When a 380 g toy vehicle stands upright on its tail, two tiny rollers carry seven tenths of its weight and let it drive on. This is one of them.

From the vehicle's middle plane, along the axle:
- the axle is a fixed steel wire of 1.5 mm;
- the lug that holds it ends at 3.0 mm, and reaches 2.8 mm from the axle's line toward the floor; on the other side the hull comes within 3.7 mm of that line;
- an acetal cap, 3.2 mm in diameter, is pressed on the axle from 4.3 to 7.2 mm and keeps the roller on. It should show only slightly.

The roller must hold the lug at least 0.5 mm off the floor. It carries 1.3 N at a ground speed of 2.5 m/s, in short runs on hard floors and carpet. Grease may be put in at assembly; there is no later service. 200,000 a year.

Speed is the problem here. With a diameter of 6.8 mm the roller lifts the lug 0.6 mm clear, and at 2.5 m/s it turns at about 7,000 rpm.

The cap takes up most of the axle's free length, so I let the roller run on the cap as well as on the wire. Its outer face has a seat 3.4 mm wide and 2.7 deep for the 3.2 mm cap; behind that, a 1.65 mm bore runs on the axle. The bore has less play than the seat, 0.15 mm against 0.2, so a new roller bears mostly on the wire, at up to 1.3 / (1.5 x 0.9) = 0.96 MPa and 0.55 m/s. Once the bore has worn by 0.025 mm, the cap bears along its length too; with the whole load on the cap the pressure is 1.3 / (3.2 x 2.6) = 0.16 MPa at 1.2 m/s. Either is too much to leave dry, so both seats get PTFE grease. The material is PA6, because acetal on an acetal cap would wear badly.

The roller is 3.6 mm wide, and 0.3 mm of the cap shows. Both edges of the tread are well rounded, for carpet. It is injection moulded, parted in the middle of the tread.

The part in CadQuery (millimetres):

```python
"""Tail roller. z runs along the axle, outward; z = 0 is the outer face, 6.9 mm from the vehicle's middle plane."""

import cadquery as cq

PLAY = 0.2
PIN_PLAY = 0.15
TAIL_ROLLER_D = 6.8
TAIL_ROLLER_W = 3.6
SMALL_AXLE_D = 1.5
CAP_D = 3.2
CAP_H = 2.9
CAP_PROUD = 0.3


d = TAIL_ROLLER_D
width = TAIL_ROLLER_W

bore, seat, floor = (SMALL_AXLE_D + PIN_PLAY) / 2, (CAP_D + PLAY) / 2, CAP_PROUD - CAP_H - 0.1
roller = (
    cq.Workplane("XY")
    .circle(d / 2)
    .extrude(-width)
    .faces("<Z").edges().fillet(0.38 * width)
    .faces(">Z").edges().fillet(0.42 * width)
    .faces(">Z").workplane(origin=(0, 0, 0))
    .cboreHole(2 * bore, 2 * seat, -floor)
)

result = roller
```
